Design the front chest cover of a reception robot: white, wiped daily, 150 a year, cheap tooling. Datum: the middle of the screen glass's lower edge; "up" runs along the glass, which leans back 12°, and "deep" square behind it.

- Glass: 326 × 606 mm, 6 mm corners, 1 mm proud.
- Depth camera: must see through 160 mm wide, 615 to 653 up. A 1 mm acrylic window, 608 to 661 up, is bonded on the shell round this view, which is cut out of it and stays open.
- Rear shell: meets this one on a flat seam, 29 deep at 26 below the datum and 95 deep at 773 up; 392 mm wide there.
- Fin shafts, 20 mm: cross the seam at 634 up.
- Frame bosses, 9.8 mm spigots, each side: 505 up, 63 deep; 669 up, 76 deep.
- Lamps, 5 mm, each side: 559 up, 65 deep.
- Neck housing: upright, 56 mm across, axis 274 mm horizontally behind the datum.

One formed sheet covers the chest from seam to seam, so cleaners meet no shell joint on the front. I vacuum-form it in ABS, 3.5 mm thick, and paint it. The flanks open by 3° towards the seam so that the shell leaves its tool, and the long edges have an 18 mm radius, which keeps the sheet from thinning there.

The windows are routed after forming. The glass gets 0.5 mm all round at mid-wall; the cut runs square to the seam, 4.7° off square to the glass, so at the outer face the gap is 0.36 mm below the glass and 0.64 mm above it. The camera's opening is 164 × 42 mm, 2 mm larger than its view on each side. Only 6.5 mm of wall remains between the two openings; it is the weakest place, and the window bonded over most of it stiffens it.

At the seam the shell has half of each 24 mm hole for the fin shafts and a bite of the 66 mm neck hole, so it can be drawn off forwards without taking out either. The screw holes are 10 mm, to take the spigots of the bosses bonded behind. The lamps shine through 6.5 mm holes.

The part in CadQuery (millimetres):

```python
"""Front shell, in the robot's axes: it faces -x, z is upright, and the origin lies on the floor between the drive wheels. The brief's datum is at (-210, 0, 547)."""

import math
import cadquery as cq

WALL = 3.5
SEAM = 0.5  # gap round the glass
LEAN = 12  # of the screen
SCREEN = cq.Plane((-210, 0, 547), xDir=(0, -1, 0), normal=(-math.cos(math.radians(LEAN)), 0, math.sin(math.radians(LEAN))))  # y runs up the glass, z out of it
GLASS_W = 326
GLASS_L = 606
GLASS_R = 6
RECESS_W, RECESS_S0, RECESS_S1 = 160, 615, 653  # the depth camera's view: its width, and where it starts and ends up the glass
CHEST_HALF, CHEST_EDGE, CHEST_DRAFT = 196, 18, 3
NOSE_R, NOSE_S, NOSE_CROWN = 24, -3, 12
BREAST_R, BREAST_S, BREAST_CROWN = 120, 656, 25
SHOULDER, SHOULDER_CROWN = (93, 1220, 62), (21, 23)
BACK_CURVES = [(41, 829, -110), (5, 1000, 45), (252, 1000, -200)]  # centre x, z and radius; hollow ones are negative
NECK_X = 64
FIN_Z = 1150
SHELL_SCREWS_Z, SHELL_SCREW_OFF, SHELL_HOLE_D = (1025, 1183), 10, 10  # they lie behind the fins
NECK_HOLE_D, FIN_HOLE_D = 66, 24
GLOW_AT = (-34, -70)
GLOW_HOLE_D = 6.5
HOUSING_TOP = 1309


def polar(r, angle):
    return cq.Vector(r * math.cos(math.radians(angle)), r * math.sin(math.radians(angle)))


def wrap_round(workplane, circles, inset=0):
    """The line that runs anticlockwise round circles (x, y, r); it bends inward round those with a negative r."""
    circles = [(cq.Vector(x, y), r - inset) for x, y, r in circles]
    pairs = list(zip(circles, circles[1:] + circles[:1]))
    normals = [math.degrees(math.atan2((b - a).y, (b - a).x) - math.acos((ra - rb) / (b - a).Length)) for (a, ra), (b, rb) in pairs]
    first = circles[0][0] + polar(circles[0][1], normals[-1])
    outline = workplane.moveTo(first.x, first.y)
    for k, ((a, ra), (b, rb)) in enumerate(pairs):
        start, end = normals[k - 1], normals[k]
        turn = (end - start) % 360 if ra > 0 else -((start - end) % 360)
        tangent = b + polar(rb, end)
        outline = outline.threePointArc(a + polar(ra, start + turn / 2), a + polar(ra, end)).lineTo(tangent.x, tangent.y)
    return outline.close().val()


def behind_screen(s, depth):
    """x and z of the point that lies s up the glass and depth behind it."""
    point = SCREEN.toWorldCoords((0, s, -depth))
    return point.x, point.z


def chest_curves(y):
    """The circles of the chest's side view at y: nose and shoulders are crowned across it."""
    crown = 1 - (y / CHEST_HALF) ** 2
    x, z, r = SHOULDER
    return [(*behind_screen(NOSE_S - NOSE_CROWN * crown, NOSE_R), NOSE_R), *BACK_CURVES,
            (x + SHOULDER_CROWN[0] * crown, z + SHOULDER_CROWN[1] * crown, r), (*behind_screen(BREAST_S + BREAST_CROWN * crown, BREAST_R), BREAST_R)]


CHEST_FOOT = cq.Vector(behind_screen(NOSE_S, NOSE_R)[0], 0, behind_screen(NOSE_S, NOSE_R)[1] - NOSE_R)
CHEST_PEAK = cq.Vector(behind_screen(BREAST_S, BREAST_R)[0], 0, behind_screen(BREAST_S, BREAST_R)[1] + BREAST_R)
PARTING = cq.Plane(CHEST_FOOT, xDir=(0, 1, 0), normal=cq.Vector(0, 1, 0).cross(CHEST_PEAK - CHEST_FOOT))  # between the chest shells; z points to the rear


def on_parting(z, behind=0):
    return CHEST_FOOT + PARTING.yDir * ((z - CHEST_FOOT.z) / PARTING.yDir.z) + PARTING.zDir * behind


def drafted_flanks(inset=0):
    """A long wedge between the drafted flanks of the front shell; it narrows to the front."""
    half = CHEST_HALF - inset / math.cos(math.radians(CHEST_DRAFT))
    depth = 200
    draft = depth * math.tan(math.radians(CHEST_DRAFT))
    return (
        cq.Workplane(cq.Plane(CHEST_FOOT - PARTING.yDir * 200, xDir=(0, 1, 0), normal=PARTING.yDir))
        .polyline([(-half - draft, -depth), (half + draft, -depth), (half - draft, depth), (-half + draft, depth)])
        .close()
        .extrude(1400)
    )


def chest_body(wall=0):
    """The whole chest, with the flanks of its front shell."""
    reach = CHEST_HALF + 12
    sections = [wrap_round(cq.Workplane("XZ").workplane(offset=y), chest_curves(y), wall) for y in (-reach, 0, reach)]
    body = cq.Workplane(obj=cq.Solid.makeLoft(sections)).intersect(drafted_flanks(wall))
    return body.faces("<Y or >Y").edges().fillet(CHEST_EDGE - wall)


def side_holes(points, d):
    """Cylinders that run through both flanks."""
    reach = CHEST_HALF + 15
    return cq.Workplane("XZ", origin=(0, reach, 0)).pushPoints([(p.x, p.z) for p in points]).circle(d / 2).extrude(2 * reach)


FIN_AXIS = on_parting(FIN_Z)


def front_windows():
    """The openings for the glass and the depth camera, in the plane of the screen: place up the glass, width, length, corner radius."""
    return [(GLASS_L / 2, GLASS_W + 2 * SEAM, GLASS_L + 2 * SEAM, GLASS_R + SEAM), ((RECESS_S0 + RECESS_S1) / 2, RECESS_W + 4, RECESS_S1 - RECESS_S0 + 4, 6)]


shell = (
    chest_body()
    .cut(chest_body(WALL))
    .cut(cq.Workplane(PARTING).rect(2400, 2400).extrude(500))
    .cut(cq.Workplane("XY", origin=(NECK_X, 0, HOUSING_TOP - 25)).circle(NECK_HOLE_D / 2).extrude(50))
    .cut(side_holes([FIN_AXIS], FIN_HOLE_D))
    .cut(side_holes([on_parting(z, -SHELL_SCREW_OFF) for z in SHELL_SCREWS_Z], SHELL_HOLE_D))
)

# the windows are cut square to the parting plane, both ways from the middle of the wall
for s, width, length, r in front_windows():
    outline = cq.Workplane(SCREEN).workplane(offset=-WALL / 2).center(0, s).rect(width, length).val()
    window = cq.Face.makeFromWires(outline)
    window = window.fillet2D(r, window.Vertices())
    for amount in (WALL + 1, -WALL - 1):
        shell = shell.cut(cq.Workplane(obj=cq.Solid.extrudeLinear(window, PARTING.zDir * amount)))

shell = shell.cut(side_holes([FIN_AXIS + cq.Vector(GLOW_AT[0], 0, GLOW_AT[1])], GLOW_HOLE_D))

result = shell
```
